Between a motor's pinion and a fixed ring gear, three of these run round and turn the output shaft of a hand tool, which makes 18,000 a year. The pinion has 9 teeth of module 0.5, a pressure angle of 25°, a profile shift of +0.2 and a length of 7 mm, the ring has 51 teeth and an inside diameter of 24.5 mm, and each gear turns 7.5 mm from the common axis on a 3 mm pin with a needle cage 5 mm outside and 7 mm long. A flange in front and a washer behind, 8.1 mm apart, limit it endways, the pinion begins 0.8 mm behind the flange, each tooth contact carries up to 64 N at stall, it spins at about 6,000 rpm on its pin, and it is packed in grease.

The centre distance settles the teeth: 7.5 mm at module 0.5 means 30 teeth in all, so 21 here. The pinion's shift of +0.2 is matched by -0.2, which keeps that distance, and brings the outside diameter to 11.3 mm. The teeth are cut with 0.05 mm of backlash.

I turn the blank from 16MnCr5, hob the teeth, case-harden it and grind the bore, because the needles run directly on it. The bore is 5.004 mm, the slight clearance a needle cage wants. About 2 mm of metal remains between bore and tooth roots.

The length of 7.3 mm covers the 7 mm cage and leaves 0.8 mm of end float in the 8.1 mm space. With some 6.5 mm of tooth in contact at the front end of that float, 64 N bends a tooth by roughly 60 N/mm², low for case-hardened steel.

The part in CadQuery (millimetres):

```python
"""Planet gear."""

from math import acos, cos, degrees, pi, radians, sin, tan
import cadquery as cq

MODULE = 0.5
PLANET_TEETH = 21
PRESSURE_ANGLE = 25
SHIFT = 0.2
BACKLASH = 0.05
PLANET_D = MODULE * (PLANET_TEETH + 2 - 2 * SHIFT)
PLANET_L = 7.3
PLANET_BORE = 5
PLANET_RACE = PLANET_BORE + 0.004  # held to H6, this is the G6 that a needle cage asks for


def polar(radius, angle):
    return radius * cos(radians(angle)), radius * sin(radians(angle))


def gear_flanks(teeth, shift, backlash, root, tip):
    """For each involute tooth, its rising and its falling flank as points."""
    angle, involute = radians(PRESSURE_ANGLE), lambda a: tan(a) - a
    base, half = MODULE * teeth / 2 * cos(angle), (pi / 2 + 2 * shift * tan(angle) - backlash / MODULE) / teeth + involute(angle)
    foot = max(root, base)
    flank = [(r, degrees(half - involute(acos(min(base / r, 1))))) for r in sorted({root, foot, (foot + tip) / 2, tip})]
    return [[polar(r, 360 * k / teeth + side * a) for r, a in flank[::-side]] for k in range(teeth) for side in (-1, 1)]


def gear_profile(teeth, shift, outside):
    flanks = gear_flanks(teeth, shift, BACKLASH, MODULE * (teeth / 2 + shift - 1.25), outside / 2)
    gear = cq.Workplane("XY").moveTo(*flanks[-1][-1])
    for k, (a, b, c, d) in enumerate(flanks):
        gear = gear.lineTo(*a)
        if k % 2:
            gear = gear.threePointArc(b, c).lineTo(*d)
        else:
            gear = gear.lineTo(*b).threePointArc(c, d)
    return gear.close()


planet = (
    gear_profile(PLANET_TEETH, -SHIFT, PLANET_D)
    .extrude(PLANET_L)
    .faces(">Z")
    .workplane()
    .hole(PLANET_RACE)
)

result = planet
```
